Something has to hold the top of a rubber flap evenly against the front lip of a mower deck, so that grass cannot tear it off its bolts.

- The flap is 552 mm long and 5 mm thick. Its upper edge lies 12 mm above the bolt line, its lower edge 32 mm below.
- Six M6 bolts pass through lip and flap, at 46, 138 and 230 mm to each side of the middle. Their nuts, 10 mm across flats, bear on the part.
- The lip's lower edge is 18 mm below the bolt line; the flap must bend freely under it.
- The machine pushes through wet grass and strikes twigs and stones.
- 300 machines a year, one each.

A nut alone presses only a small spot of rubber, and the 92 mm between bolts would gape. A flat strip spreads the clamping along the whole flap, so it is as long as the flap, 552 mm.

It is 3 mm S235, stiff enough to bridge from bolt to bolt and thick enough to take stones. The width of 22 mm covers 11 mm above and below the bolts. Above, it stays 1 mm inside the rubber's edge. Below, it ends 7 mm higher than the lip and leaves 21 mm of the flap free to swing forward.

The six holes are 6.6 mm. The strip is laser cut with them in one go, which also gives the 3 mm corners that keep it from cutting the rubber. Black paint protects it from wet grass.

CAD program (CadQuery, mm):

```python
"""Front strip."""

import cadquery as cq

DECK_SHEET = 3
CLEAR = {3: 3.4, 4: 4.5, 5: 5.5, 6: 6.6, 8: 9, 10: 11, 12: 13.5}  # clearance holes, ISO 273
STRIP = 22
FRONT_CURTAIN = (552, 6)


def curtain_bolts(width, count):
    return [(k + 0.5) * width / count - width / 2 for k in range(count)]


def clamp_strip(width, bolts):
    return (
        cq.Workplane("XY")
        .rect(width, STRIP)
        .extrude(DECK_SHEET)
        .edges("|Z")
        .fillet(3)
        .pushPoints([(x, 0) for x in curtain_bolts(width, bolts)])
        .circle(CLEAR[6] / 2)
        .cutThruAll()
    ) if False else (
        cq.Workplane("XY")
        .box(width, STRIP, DECK_SHEET, centered=(True, True, False))
        .edges("|Z")
        .fillet(3)
        .faces(">Z")
        .workplane(origin=(0, 0, DECK_SHEET))
        .pushPoints([(x, 0) for x in curtain_bolts(width, bolts)])
        .hole(CLEAR[6])
    )


result = clamp_strip(*FRONT_CURTAIN)
```
